A drone's camera gimbal floats on four rubber dampers, and this part carries them under the payload rails. All positions are from the gimbal's vertical pan axis, x along the rails. The rail eyes above take M2.5 screws at x ±22, y ±24 and ±36. The dampers sit at x ±40, y ±42; each has a 7 mm neck with a groove for a 2 mm sheet. A 28 mm motor comes down through the middle and needs at least 4 mm of free room all round as it sways. In a 10 g landing the gimbal pulls with 45 N. Weight counts, and it is flown outdoors. One per aircraft, 2,000 a year.

Everything attaches in one plane and the damper's groove asks for 2 mm, so this is a flat plate routed from 2 mm phenolic laminate. Laminate is about half the weight of aluminium, and the loads are small.

A 38 mm hole in the middle gives the motor 5 mm all round. A ring at least 10 mm wide is left about it, and from the ring four arms reach out to the dampers. The material between the arms is cut away to save weight.

Each damper takes about 11 N at 10 g and sits 19 mm from the nearest screw, so an arm is bent by only 0.2 N m.

The damper holes are 7 mm, to fit the necks, and the screw holes 2.9 mm. The corners are rounded to 4 mm. The plate is symmetrical both ways, so it can't be fitted wrongly.

The model, in CadQuery:

```python
"""Gimbal lower plate."""

import cadquery as cq

CLEAR_M25 = 2.9
THICK_PLATE_T = 2
RAIL_Y = 30
HANGER_PITCH = 12
GIMBAL_HANGER_X = 22
DAMPER_NECK = 7
DAMPERS = [(x, y) for x in (-40, 40) for y in (-42, 42)]
GIMBAL_MOTOR_D = 28


def mirrored(half):
    """A closed outline from its half on +y."""
    return [*half, *[(x, -y) for x, y in reversed(half)]]


def quartered(quarter):
    """A closed outline from its quarter on +x, +y."""
    return mirrored([*quarter, *[(-x, y) for x, y in reversed(quarter)]])


def hanger_holes(xs):
    return [(x, v * RAIL_Y + u * HANGER_PITCH / 2) for x in xs for v in (-1, 1) for u in (-1, 1)]


def make_gimbal_lower_plate():
    """It hangs from the rails, and the yaw motor passes through it."""
    return (
        cq.Workplane("XY")
        .polyline(quartered([(29, 20), (49, 37), (47, 50), (34, 50), (18, 41), (12, 29)]))
        .close()
        .extrude(THICK_PLATE_T)
        .edges("|Z")
        .fillet(4)
        .faces(">Z")
        .workplane(origin=(0, 0, 0))
        .hole(GIMBAL_MOTOR_D + 10)
        .faces(">Z")
        .workplane(origin=(0, 0, 0))
        .pushPoints(DAMPERS)
        .hole(DAMPER_NECK)
        .faces(">Z")
        .workplane(origin=(0, 0, 0))
        .pushPoints(hanger_holes((-GIMBAL_HANGER_X, GIMBAL_HANGER_X)))
        .hole(CLEAR_M25)
    )


result = make_gimbal_lower_plate()
```
